This gear drives a robot's carriage along a fixed rack. It sits on the downward shaft of a reducer.

Distances run down from the shaft's shoulder:
- Shaft: 14 mm diameter, 17 mm at the shoulder, ending at 30 mm, with an M5 thread in its end.
- Key: 5 mm wide, from 5 to 25 mm, its top 9 mm from the axis.
- Rack: module 2, 20 degrees, teeth from 12.5 to 31.5 mm. Backlash is already cut into it.
- The first 3 mm lie in a 40 mm bore. Four screw heads then reach down to 8 mm, leaving a 43.5 mm circle free.
- A guard stands 45 mm from the axis. The drive can be placed to suit the gear's radius.

The shaft turns at 200 rpm with 18 N m, 54 N m if the motor's peak is not limited, reversing every few seconds. The carriage must reach 800 mm/s. Yearly need: 300.

Speed and guard bracket the size. At 200 rpm, 800 mm/s needs a pitch diameter of at least 76.4 mm, and the guard allows a tip radius below 45 mm. Forty teeth of module 2 give 80 mm, 838 mm/s and a tip radius of 42 mm.

The teeth are 18 mm wide and lie within the rack's height. At 54 N m they carry 1,350 N, and the root sees about 96 MPa (1,350 / (18 x 2 x 0.39)). C45 takes that without hardening. The blank is turned, the teeth are hobbed and the keyway is broached.

A 36 mm hub passes the screw heads and enters the 40 mm bore to reach the shoulder. The gear is 31 mm long, 1 mm more than the shaft, so a washer and screw on the shaft's end clamp it against the shoulder. An M5 set screw in the hub presses on the key, to take out play when the drive reverses. At peak the key's flank sees about 193 MPa (7.7 kN on 2 x 20 mm), below yield.

CAD program (FreeCAD, mm):

```python
"""Pinion. Its z runs up from the gear's lower face, so the shaft's shoulder is at z = 31.

rack_z, pinion_z and set_screw_z are heights in the robot; only their differences count here.
"""

import math
import FreeCAD as App
import Part
from FreeCAD import Vector

EAST = Vector(1, 0, 0)
UP = Vector(0, 0, 1)
DOWN = Vector(0, 0, -1)
module = 2
pinion_teeth = 40
rack_z = 245.5
pinion_r = module * pinion_teeth / 2
pinion_z = rack_z + 0.5
pinion_face = 18
pinion_hub_d = 36
pinion_h = 31
shaft_d = 14
key_w = 5
key_out = 9
set_screw_z = pinion_z + 23


def lead_in(d, point, way, size=0.5):
    """Chamfers at the mouths of bores that run along way."""
    return Part.makeCone(d / 2 + size, d / 2 - size, 2 * size, point, way)


def spur_gear(teeth):
    """Involute teeth of 20 degrees, the first on the x axis."""
    pressure = math.radians(20)
    base, tip, root = pinion_r * math.cos(pressure), pinion_r + module, pinion_r - 1.25 * module
    involute = lambda angle: math.tan(angle) - angle
    half = lambda r: math.pi / 2 / teeth + involute(pressure) - involute(math.acos(min(base / r, 1)))
    polar = lambda r, angle: Vector(r * math.cos(angle), r * math.sin(angle), 0)
    arcs = []
    for k in range(teeth):
        here, ahead = 2 * math.pi * k / teeth, 2 * math.pi * (k + 1) / teeth
        arcs += [
            Part.Arc(*[polar(r, here - half(r)) for r in (root, pinion_r, tip)]),
            Part.Arc(polar(tip, here - half(tip)), polar(tip, here), polar(tip, here + half(tip))),
            Part.Arc(*[polar(r, here + half(r)) for r in (tip, pinion_r, root)]),
            Part.Arc(polar(root, here + half(root)), polar(root, (here + ahead) / 2), polar(root, ahead - half(root))),
        ]
    return Part.Face(Part.Wire([arc.toShape() for arc in arcs]))


part = spur_gear(pinion_teeth).extrude(UP * pinion_face)
hub = Part.makeCylinder(pinion_hub_d / 2, pinion_h - pinion_face, Vector(0, 0, pinion_face))
part = part.fuse(hub).removeSplitter()
part = part.cut(Part.makeCylinder(shaft_d / 2, pinion_h))
part = part.cut(lead_in(shaft_d, Vector(0, 0, pinion_h), DOWN))
part = part.cut(Part.makeBox(key_out + 0.3, key_w, pinion_h, Vector(0, -key_w / 2, 0)))
part = part.cut(Part.makeCylinder(5 / 2, pinion_hub_d / 2, Vector(key_out, 0, set_screw_z - pinion_z), EAST))

result = part
Part.show(result)
```
